This piece joins the rear of an air cylinder to a machine's clevis bracket, so that the cylinder can swing 40° each way. We need 1,000 a year. The datum is the cylinder's flat rear face, on its centre line.

- The rear face is 63.5 mm square.
- Four 5/16-24 UNF tie rods stand at ±23.37 mm both ways and reach 9 mm past the datum. They hold this piece, and each pulls 9.4 kN.
- A 12.65 mm pin crosses the centre line 28.6 mm behind the datum.
- The bracket's clevis is made for a 19.05 mm lug. Its ears end in a 12.7 mm radius about the pin, and its base is 19 mm behind the pin's axis.
- The pin load is 3.5 kN pushing and 2.6 kN pulling. Rare end-stop blows are estimated at 9 kN either way.
- Use is indoors, with greasing by hand.

A central lug on a square plate meets both interfaces. Milling it from bar would turn about 120 cm³ into chips, so it is sand cast in ductile iron. Only the base, lug cheeks and holes are machined.

The plate is 9.5 mm thick, which gives each tie rod about one diameter of thread. In a pulling blow, half the load bends the plate at the lug's face: 4,500 N × 13.8 mm / 952 mm³ = 65 MPa.

The lug ends in a 15.9 mm radius about the pin. That leaves 9.5 mm of iron round the hole and 3.1 mm to the bracket's base. Its flanks spread by 10° toward the plate, and a 3 mm fillet joins the two. The fillet stops 16 mm from the pin's axis, clear of the ears. The plate's sides have 1.5° of draft.

The hole is reamed to 12.7 mm, giving the pin 0.05 mm of clearance.

The model, in CadQuery:

```python
"""Pivot mount."""

from math import cos, radians, sin, tan
import cadquery as cq

IN = 25.4
EDGE = 0.4  # edge break
LEAD_IN = 0.5
TIE_THREAD = 5 / 16 * IN
SQUARE = 2.5 * IN
TIE_SPACING = 1.84 * IN  # NFPA pattern
PLATE_L, PLATE_R, PLATE_EDGE_R = 3 / 8 * IN, 1 / 4 * IN, 1
DRAFT = 1.5  # degrees
PIN_D, PIN_Z = 0.5 * IN, 1.125 * IN
LUG_W, LUG_R, LUG_SLOPE, LUG_FILLET = 0.75 * IN, 5 / 8 * IN, 10, 3
CORNERS = [(sx * TIE_SPACING / 2, sy * TIE_SPACING / 2) for sx in (-1, 1) for sy in (-1, 1)]


def mount_plate():
    outline = cq.Sketch().rect(SQUARE, SQUARE).vertices().fillet(PLATE_R)
    return (
        cq.Workplane("XY")
        .placeSketch(outline)
        .extrude(PLATE_L, taper=DRAFT)
        .faces(">Z")
        .edges()
        .fillet(PLATE_EDGE_R)
    )


def lug():
    """Round about the pin, with flanks that spread toward the plate."""
    x, z = LUG_R * cos(radians(LUG_SLOPE)), PIN_Z + LUG_R * sin(radians(LUG_SLOPE))
    foot = x + (z - PLATE_L) * tan(radians(LUG_SLOPE))
    return (
        cq.Workplane("XZ")
        .moveTo(x, z)
        .lineTo(foot, PLATE_L)
        .lineTo(-foot, PLATE_L)
        .lineTo(-x, z)
        .threePointArc((0, PIN_Z + LUG_R), (x, z))
        .close()
        .extrude(LUG_W / 2, both=True)
    )


# The lug's foot lies well inside the plate's rim
lug_root = cq.selectors.BoxSelector(
    (-0.4 * SQUARE, -0.4 * SQUARE, PLATE_L - 0.01),
    (0.4 * SQUARE, 0.4 * SQUARE, PLATE_L + 0.01),
)

mount = mount_plate().union(lug()).edges(lug_root).fillet(LUG_FILLET)

for plane, side in (("XZ", -1), ("ZX", 1)):
    mount = mount.copyWorkplane(
        cq.Workplane(plane, origin=(0, side * LUG_W / 2, PIN_Z))
    ).cskHole(PIN_D, PIN_D + 2 * LEAD_IN, 90)

result = (
    mount.copyWorkplane(cq.Workplane("YX"))
    .pushPoints(CORNERS)
    .cskHole(TIE_THREAD, TIE_THREAD + 2 * EDGE, 90)
)
```
